This piece is the underside of a cleaning drone's nose and carries the foot of the spray nozzle's post, which passes on 40 N rearward. Measured from the drone's centre in mm (x right, y forward), it lies on a 1.5 mm aluminium centre plate whose branch is 36 wide from y = 380 to 520; a sealed housing reaches y = 143.7, and rotors of radius 342 about (±380, 380) need 15 clearance. It takes M4 posts with 5.5 spigots, 1.2 long, at x = ±9, y = 345, 377, 405 and 505, and at (±240, 738), (±140, 668), (±77, 713) and (±19, 618); M4 screws at (±8, 756), (±334, 754), (±376, 748.5), (±376, 761.5) and (-22, 245); and an 11 mm hose climbing at 45° through (0, 576), all in water spray, 30 a year.

The nose must reach past two rotors through a gap that leaves a neck only 36 mm wide. I cut it flat from 1.5 mm 7075-T6 by laser, which needs no tooling for 30 a year, and anodise it against the spray.

Concave edges of 362 mm radius keep 20 mm from the blades. Ahead of them the plate spreads to 770 mm, to hold the outer screws. A tongue, 70 mm wide at its rear end, runs back over the centre plate to y = 146, just short of the housing. Bonded there, it doubles the neck to 3 mm.

Post holes are 5.8 mm, so the spigots locate the posts; plain M4 holes are 4.5 mm. The 56 mm opening at y = 576 passes the slanting hose. With four more openings it takes out 48 g.

The part in CadQuery (millimetres):

```python
"""Lower nose."""

import cadquery as cq

MOTOR_XY = 380                      # motor axes, from the centre along x and y
SHEET = 1.5
CLEAR = {3: 3.4, 4: 4.5, 5: 5.3, 6: 6.6}                    # clearance holes
BAY_R = 362                         # the concave edges, about the motor axes
LAP_START = 330
TONGUE_START, TONGUE_HALF = 146, 35                 # the tongue runs back to just short of the sealed housing, bonded to the centre plate
NOSE_ROWS = (345, 377, 405, 505)
LAP_HALF = 9
NOSE_Y, NOSE_HALF = 768, 385
NOSE_OPENINGS = ((160, 722, 50), (58, 642, 56), (0, 576, 56))       # x, y, diameter
NOSE_POSTS = ((240, 738), (140, 668), (77, 713), (19, 618))
SOCKET_SCREWS = ((334, 754), (376, 748.5), (376, 761.5))
STANDOFF_SEAT = 5.8
NOZZLE_Y = 756
POST_SCREW = 8
NECK_CLIP = (-22, 245)


def both_sides(points):
    return [(s * x, y) for x, y in points for s in ((1, -1) if x else (1,))]


NOSE_LAP = both_sides((LAP_HALF, y) for y in NOSE_ROWS)


def nose_blank():
    return (
        cq.Workplane("XY")
        .moveTo(0, (NOSE_Y + LAP_START) / 2)
        .rect(2 * NOSE_HALF, NOSE_Y - LAP_START)
        .extrude(SHEET)
        .moveTo(0, (LAP_START + TONGUE_START) / 2)
        .rect(2 * TONGUE_HALF, LAP_START - TONGUE_START)
        .extrude(SHEET)
        .rarray(2 * MOTOR_XY, 2 * MOTOR_XY, 2, 2)
        .circle(BAY_R)
        .cutBlind(SHEET)
        .edges("|Z")
        .fillet(4)
    )


plate = nose_blank()
for x, y, d in NOSE_OPENINGS:
    plate = plate.pushPoints(both_sides([(x, y)])).circle(d / 2).cutBlind(SHEET)

result = (
    plate
    .pushPoints(NOSE_LAP + both_sides(NOSE_POSTS))
    .circle(STANDOFF_SEAT / 2)
    .cutBlind(SHEET)
    .pushPoints(both_sides(SOCKET_SCREWS) + both_sides([(POST_SCREW, NOZZLE_Y)]) + [NECK_CLIP])
    .circle(CLEAR[4] / 2)
    .cutBlind(SHEET)
)
```
